This part carries the two folding blades of a small pusher propeller.

Datum: the shaft's axis and the floor of a slot across the driver plate. The slot is 12.1 mm wide and 1.2 mm deep. A 6 mm stud stands in the middle, and a washer and nut clamp the part down on the slot's floor. Each blade turns on a 3 mm pin, 21.5 mm from the shaft's axis and 3.5 mm above the floor. The pins lie square to the shaft and to the line between them.

A blade's root is 8 mm wide and 6.2 mm thick. Its square heel stands 3.1 mm inward of the pin and has a moulding mark in the middle. The blade must stop when straight out, and fold back 90°. The spinner's notches leave 12.6 mm of width and 7.5 mm of height above the floor.

Each blade weighs 3.6 g, centred about 50 mm out, at 10,000 rpm. We need 300 a year.

Spin decides this one: 0.0036 kg × 0.05 m × (1,047/s)² is about 200 N on each blade, trying to leave.

The part is a bar 12 mm wide, 7 mm thick and 50 mm long with round ends. It drops into the driver's slot, which keys it, and the stud passes a 6.1 mm hole.

Each end is a fork 8.2 mm wide, so the root has 0.2 mm of play between cheeks of 1.9 mm. A cheek takes 100 N across 1.9 × (7 − 3.1) = 7.4 mm² beside its pin hole: 14 MPa.

The fork's floor is the stop. It lies 0.03 mm from the blade's heel, so the blades stand straight at rest. A groove 3 mm wide and 0.3 mm deep keeps the moulding mark from holding the heel off.

7075-T6 keeps the hub light with a large margin. Milling on a rotary axis gets outline, pivot holes and both forks in one set-up, which keeps the two pivots alike and the propeller in balance.

The part in CadQuery (millimetres):

```python
"""Yoke. The origin is on the shaft's axis, level with the pins: 3.5 mm above the slot's floor."""

import cadquery as cq

PIVOT_RADIUS = 21.5
PIVOT_D = 3
ROOT_WIDE = 8
ROOT_THICK = 6.2
YOKE_WIDE, YOKE_THICK, FORK_WIDE, FORK_FLOOR = 12, 7, ROOT_WIDE + 0.2, PIVOT_RADIUS - ROOT_THICK / 2 - 0.03
RELIEF_WIDE, RELIEF_DEEP = 3, 0.3  # in the fork, for the gate mark on the blade
STUD_D = 6
STUD_HOLE = STUD_D + 0.1

yoke = (
    cq.Workplane("XZ")
    .slot2D(2 * PIVOT_RADIUS + YOKE_THICK, YOKE_THICK)
    .pushPoints([(-PIVOT_RADIUS, 0), (PIVOT_RADIUS, 0)])
    .circle(PIVOT_D / 2 + 0.05)
    .extrude(YOKE_WIDE / 2, both=True)
)
forks = (
    cq.Workplane("XY")
    .pushPoints([(-FORK_FLOOR - 5, 0), (FORK_FLOOR + 5, 0)])
    .box(10, FORK_WIDE, 10)
)
reliefs = (
    cq.Workplane("XY")
    .pushPoints([(-FORK_FLOOR, 0), (FORK_FLOOR, 0)])
    .box(2 * RELIEF_DEEP, RELIEF_WIDE, 10)
)
stud_hole = cq.Workplane("XY").circle(STUD_HOLE / 2).extrude(YOKE_THICK, both=True)

result = yoke.cut(forks).cut(reliefs).cut(stud_hole)
```
